We need the door half of a lift-off hinge for a machine cabinet. It is fixed inside the door, turns on the hinge's pin and rests on the fixed half. One design serves all four doors: three of coated mild steel, one of stainless 304, all 1.5 mm sheet.

Datum is the pin's axis, at the top face of the fixed half.

- The pin is 5 mm thick and stands 14 mm above that face.
- The inside of the door's sheet lies 4.5 mm in front of the axis. The inside of its edge flange lies 4.5 mm to the side.
- The cabinet's post stands at least 9 mm behind the axis.

The heaviest door weighs about 12 kg (sheet 5, monitor with housing and visor 6, fittings 1). Its centre is 230 mm from the axis and its hinges are 572 mm apart, which gives 12 × 9.81 × 230 / 572 = 47 N sideways. One hinge may carry the whole 118 N downward. Doors swing 92° by hand, in a cleanroom. Make 200 a year.

The loads are small: 47 N on 5 × 14 mm of pin is 0.7 MPa. Space sets the sizes.

The knuckle is round, 8.4 mm across, and so clears the door's edge flange by 0.3 mm. Its 5.2 mm bore turns freely on the pin and leaves a wall of 1.6 mm. An arm reaches 29 mm from the axis along the door. Its front face lies 4.5 mm from the axis, flat on the sheet over 24.8 × 16 mm, with long edges to weld along. Its back lies 4.2 mm behind the axis, at least 4.8 mm clear of the post.

At 16 mm high the lug covers the pin's end by 2 mm, and the door still lifts off after 14 mm.

I choose stainless 304 because it can be welded to the mild steel doors and to the stainless one, and its bore needs no coat. The outline is the same over the full height, so it is milled round and the bore drilled through.

CAD program (CadQuery, mm):

```python
"""Hinge lug. The origin is on the pin's axis at half the lug's height, 8 mm above the top face of the fixed half; y points to the door's sheet."""

import cadquery as cq

SHEET = 1.5
HINGE_IN = 6
KNUCKLE_R = 4.2
HINGE_PIN = 5
LUG_H = 16
HINGE_REACH = 29

face = HINGE_IN - SHEET

result = (
    cq.Workplane("XY")
    .moveTo(0, -KNUCKLE_R)
    .lineTo(HINGE_REACH, -KNUCKLE_R)
    .lineTo(HINGE_REACH, face)
    .lineTo(KNUCKLE_R, face)
    .lineTo(0, KNUCKLE_R)
    .threePointArc((-KNUCKLE_R, 0), (0, -KNUCKLE_R))
    .close()
    .moveTo(0, 0)
    .circle((HINGE_PIN + 0.2) / 2)
    .extrude(LUG_H / 2, both=True)
)
```
